Liquid is drawn into this part of a 20 µL pipette tip, which seals on the pipette and holds a porous plug. Measured down from its top face, a nose 3.1 mm across at its end, widening 0.07 mm per mm, seats 5 mm deep under up to 40 N; slimmer noses of that taper, ending at 2.65 to 2.7 mm, must seal under 10 N; an ejector pushes on the face between 4.0 and 5.5 mm across; and the plug, 1.92 mm across and 3 mm long, sits with its lower face 29.7 mm down, over at least 22 µL. The part hangs in a 4.3 mm deck hole with 45 mm below the deck's top, reaches the bottom of 40 mm tubes, stays under 3 mm across over its lowest 30 mm, meets water and ethanol, is irradiated at 25 kGy and must be see-through; 50 million a year.

Two seals and a press fit all stretch the wall, so I choose a tough, clear, radiation-stable polypropylene, injection moulded on one core.

The socket follows the nose's taper from 3.4 mm at the top. It is relieved by 0.08 mm on the diameter down to 2.9 mm, so the nose wedges fully only between 3.7 and 5 mm and the force stays low. A bead 0.04 mm high at 9.9 mm catches the slim noses.

Eight ribs end 4.2 mm down and stand on the deck, overhanging the hole by 0.52 mm a side. They avoid a thick collar that would cool slowly. The rim is 5.9 mm across, flat to 5.5 mm for the ejector.

At 45 mm long, the body leaves 5 mm above the tube. The plug's seat is a plain taper, 0.03 to 0.08 mm under the plug, with 25 µL below it and no ledge to hold liquid. The shaft wall thins from 0.3 to about 0.25 mm, away from the gates at the rim.

CAD program (build123d, mm):

```python
"""Tip body. The point is at z = 0 and the top face at z = LENGTH.

_Z is a height above the point, _DEPTH a distance down from the top face.
"""

from build123d import *

LENGTH = 45
RIM_D, RIM_H, RIM_R = 5.9, 0.7, 0.2
COLLAR_H, COLLAR_TOP_D, COLLAR_END_D = 4.2, 4.4, 4.2
RIBS, RIB_W, RIB_SPAN, RIB_R, RIB_DRAFT = 8, 0.5, 5.4, 0.1, 0.5
RIM_Z, COLLAR_Z = LENGTH - RIM_H, LENGTH - COLLAR_H
HUB_D, HUB_END_D, HUB_END_Z = 4.05, 3.3, 34
SHAFT_D, SHAFT_Z, SHAFT_TAPER = 2.75, 32.6, 0.018
NECK_R = 2  # blends at both ends of the short cone between hub and shaft
STEP, STEP_Z = 0.05, 16.5  # the shaft steps in by this much over the plug, and again at the graduation
MARK_Z = 10.3  # graduation
CONE_D, CONE_Z = 1.75, 5
POINT_D = 0.9
SOCKET_D = 3.4
SOCKET_TAPER = 0.07
FLARE_D, FLARE_H = 4.0, 0.5  # lead-in for the cone
RELIEF_DEPTH = 2.9  # down to this ring the stiff collar only guides the cone, with 0.03 of play
BEAD_DEPTH, BEAD_LAND, BEAD_BACK = 9.9, 0.2, 0.15  # seal for longer, slimmer noses
RAMP_H, RAMP_L = 0.04, 0.8  # out of the relief, and up the bead: under 5 degrees, so a nose locks on them
SHAFT_WALL = 0.3
END_WALL = SHAFT_WALL - STEP
BORE_KNEE_Z, ORIFICE_D = 11, 0.35


def socket(depth, wider=0):
    """A point on the socket's taper, or so much outside it."""
    return (SOCKET_D - SOCKET_TAPER * depth) / 2 + wider, LENGTH - depth


def shaft(z, inside=0):
    """A point on the upper shaft's taper, or so much inside it."""
    return (SHAFT_D - SHAFT_TAPER * (SHAFT_Z - z)) / 2 - inside, z


def make_bore():
    """The room inside the body, from the opening to the mouth."""
    orifice, mark = (ORIFICE_D / 2, 0), shaft(MARK_Z, 2 * STEP + END_WALL)
    with BuildPart() as bore:
        with BuildSketch(Plane.XZ) as outline:
            with BuildLine():
                ThreePointArc(orifice, (CONE_D / 2 - END_WALL, CONE_Z), mark)
                Polyline(mark, shaft(BORE_KNEE_Z, SHAFT_WALL), shaft(SHAFT_Z, SHAFT_WALL), socket(LENGTH - HUB_END_Z),
                         # Bead
                         socket(BEAD_DEPTH + BEAD_LAND + BEAD_BACK), socket(BEAD_DEPTH + BEAD_LAND, -RAMP_H),
                         socket(BEAD_DEPTH, -RAMP_H), socket(BEAD_DEPTH - RAMP_L),
                         # Relief and flare
                         socket(RELIEF_DEPTH + RAMP_L), socket(RELIEF_DEPTH, RAMP_H), socket(FLARE_H, RAMP_H),
                         (FLARE_D / 2, LENGTH), (0, LENGTH), (0, 0), orifice)
            make_face()
            fillet(outline.vertices().filter_by_position(Axis.Y, SHAFT_Z, HUB_END_Z), NECK_R)
        revolve(axis=Axis.Z)
    return bore.part


point, mark = (POINT_D / 2, 0), shaft(MARK_Z, 2 * STEP)
with BuildPart() as body:
    # Outside, from the point up to the rim
    with BuildSketch(Plane.XZ) as outline:
        with BuildLine():
            ThreePointArc(point, (CONE_D / 2, CONE_Z), mark)
            Polyline(mark, shaft(MARK_Z, STEP), shaft(STEP_Z, STEP), shaft(STEP_Z), shaft(SHAFT_Z),
                     (HUB_END_D / 2, HUB_END_Z), (HUB_D / 2, COLLAR_Z), (COLLAR_END_D / 2, COLLAR_Z),
                     (COLLAR_TOP_D / 2, RIM_Z), (RIM_D / 2, RIM_Z), (RIM_D / 2, LENGTH), (0, LENGTH), (0, 0), point)
        make_face()
        fillet(outline.vertices().group_by(Axis.X)[-1], RIM_R)
        fillet(outline.vertices().filter_by_position(Axis.Y, SHAFT_Z, HUB_END_Z), NECK_R)
    revolve(axis=Axis.Z)
    # Ribs, whose ends stand on the rack's deck
    with BuildSketch(Plane.XY.offset(RIM_Z)):
        with PolarLocations(RIB_SPAN / 2, RIBS):
            RectangleRounded((RIB_SPAN - SOCKET_D) / 2, RIB_W, RIB_R, align=(Align.MAX, Align.CENTER))
    extrude(amount=RIM_Z - COLLAR_Z, dir=(0, 0, -1), taper=RIB_DRAFT)
    add(make_bore(), mode=Mode.SUBTRACT)

result = body.part
```
